- The on/off button of a toy's battery box, pressed by a child's finger.
- Datum: the top of the switch's stem, z = 0, with z outwards. The stem is 2 mm wide and travels 0.25 mm; the switch itself returns it.
- The lid's inner face is at z = 1.0 and its outer face at 2.2. It has a 5.3 mm hole over the stem, and round that a recess 7.0 mm wide, up to z = 1.2.
- A sliding control passes 3.5 mm from the button's axis, under the lid.
- Studs round the button stand 1.7 mm above the lid. A flat surface resting on them must not switch the toy on.
- It can't be allowed to fall out. 50,000 a year.

A stepped disc does the whole job. The flange, 6.6 mm wide and 1.0 mm thick, rests on the switch's stem and is too wide for the lid's 5.3 mm hole, so the button stays in. It has 0.2 mm of free play up to the recess, and its rim passes the sliding control with 0.2 mm to spare.

The 5 mm head runs in the hole with 0.15 mm all round. It stands 1.2 mm above the lid: enough to feel, and still 0.95 mm proud when fully pressed. The studs are 0.5 mm higher, so a table or book resting on them doesn't touch it. Its top edge is rounded 0.5 mm for the finger.

ABS is stiff enough for a finger's push and takes a clear colour. The piece is injection moulded, parted under the flange and fed at the flange's rim, which stays out of sight. The gate's stub can stand out by 0.2 mm or more, though, and the button is free to turn, so on a fully round rim the stub could come round and rub on the sliding control. The gate therefore sits on a flat 0.4 mm deep, which keeps the stub inside the rim's circle. At 2.9 mm from the axis, the flat still reaches past the edge of the lid's hole.

The part in OpenSCAD (millimetres):

```openscad
// Button.

$fn = 96;

WALL = 1.2;
BOARD_DROP = 4.2;
BUTTON_D = 5;
BUTTON_FLANGE_D = 6.6;
GATE_SINK = 0.4;  // the gate's flat lies this far inside the flange's rim
TACT_H = 1.5;
TACT_STEM = 0.5;

under = BOARD_DROP - WALL - TACT_H - TACT_STEM;
top = under + WALL + 1.2;
top_fillet = 0.5;

module button_profile() {
    polygon(concat(
        [
            [0, 0],
            [BUTTON_FLANGE_D / 2, 0],
            [BUTTON_FLANGE_D / 2, under],
            [BUTTON_D / 2, under]
        ],
        [for (i = [0:16]) let (a = 90 * i / 16) [
            BUTTON_D / 2 - top_fillet + top_fillet * cos(a),
            top - top_fillet + top_fillet * sin(a)
        ]],
        [[0, top]]
    ));
}

module button() {
    difference() {
        rotate_extrude() button_profile();

        // The flat keeps the gate's stub clear of the sliding control
        translate([BUTTON_FLANGE_D / 2, 0, 0])
            cube([2 * GATE_SINK, BUTTON_FLANGE_D, 3 * under], center = true);
    }
}

button();
```
